- Insulates the coils of a 400 V hoist motor from its steel core, one piece in each of 48 slots: 144,000 a year.
- Datum: motor axis and the core's end faces, 95 mm apart.
- Slot: straight sides, 3.4 mm apart at 45.2 mm from the axis and 6.0 mm apart at its floor, 65 mm from the axis. Wires are laid in from the axis side, through a 2 mm gap.
- Contents: 168 enamelled wires of 0.5 and 0.63 mm, packed tightly; space is short.
- The coils run straight for 3 mm beyond each end face before they turn.
- A separate strip closes the slot toward the axis afterwards.
- Windings may reach 140 °C, where their cut-outs open. They are impregnated with resin.

Wire enamel alone can't be trusted against stamped steel edges, so each slot gets a lining that follows its floor and both sides. It stays open toward the axis, because the wires come in there.

Aramid paper stands 140 °C, folds without cracking and soaks up the resin. At 0.2 mm it still withstands several kilovolts, far above the 400 V supply. Thickness is paid for in copper: the lining's section is about 46 mm long, so 0.2 mm takes 9 mm² of a 93 mm² slot, and doubling it would take another 9.

The piece is 101 mm long and stands 3 mm out of the core at each end. The coils therefore clear the core's sharp end edges before they turn. It is cut from strip and folded round a mandrel of the slot's shape, with its outer corners rounded 0.4 mm.

CAD program (build123d, mm):

```python
"""Slot liner."""

from math import pi
from build123d import *

CORE_FRONT = -92
CORE_BACK = -187
SLOTS = 48
TOOTH_W, SLOT_RADII = 2.5, (45.2, 59.2, 65)  # the slots at the bore, between the windings and at the yoke
LINER_T = 0.2
LINER_OUT = 3
LINER_BACK, LINER_L = CORE_BACK - LINER_OUT, CORE_FRONT - CORE_BACK + 2 * LINER_OUT


def outline(*corners):
    """A polygon from corners (x, y), (x, y, radius) or (x, y, -chamfer)."""
    if sum(a[0] * b[1] - a[1] * b[0] for a, b in zip(corners, corners[1:] + corners[:1])) < 0:
        corners = corners[::-1]
    with BuildSketch() as shape:
        Polygon(*[c[:2] for c in corners], align=None)
        for x, y, size in (c for c in corners if len(c) == 3):
            (fillet if size > 0 else chamfer)(shape.vertices().sort_by_distance((x, y, 0))[0], abs(size))
    return shape.sketch


def window(x0, x1, y0, y1, radius=0):
    return outline(*[(x, y, radius) if radius else (x, y) for x, y in ((x0, y0), (x1, y0), (x1, y1), (x0, y1))])


def pad(sketch, start, end, draft=0, mode=Mode.ADD, on=Plane.XY):
    """Extrudes a sketch between two heights over a plane; with draft it narrows toward the end."""
    solid = Solid.extrude_taper(sketch.face(), (0, 0, abs(end - start)), draft) if draft else Solid.extrude(sketch.face(), (0, 0, abs(end - start)))
    add(on.offset(start) * (solid if end > start else solid.mirror(Plane.XY)), mode=mode)


def grown(sketch, by):
    return Face(sketch.face().outer_wire().offset_2d(by)) if by else sketch.face()


def slot_side(radius, inset=0):
    """A point on a stator slot's side, or so far inside it."""
    return radius, pi * radius / SLOTS - TOOTH_W / 2 - inset


def stator_slot(inner, outer, inset=0, *corner):
    (_, narrow), (_, wide) = slot_side(inner, inset), slot_side(outer, inset)
    return outline((inner, -narrow), (outer, -wide, *corner), (outer, wide, *corner), (inner, narrow))


mouth, _, floor = SLOT_RADII
outside = stator_slot(mouth - 1, floor, 0, 2 * LINER_T)
with BuildPart() as part:
    pad(outside - grown(outside, -LINER_T) - window(0, mouth, -5, 5), LINER_BACK, LINER_BACK + LINER_L)

result = part.part
```
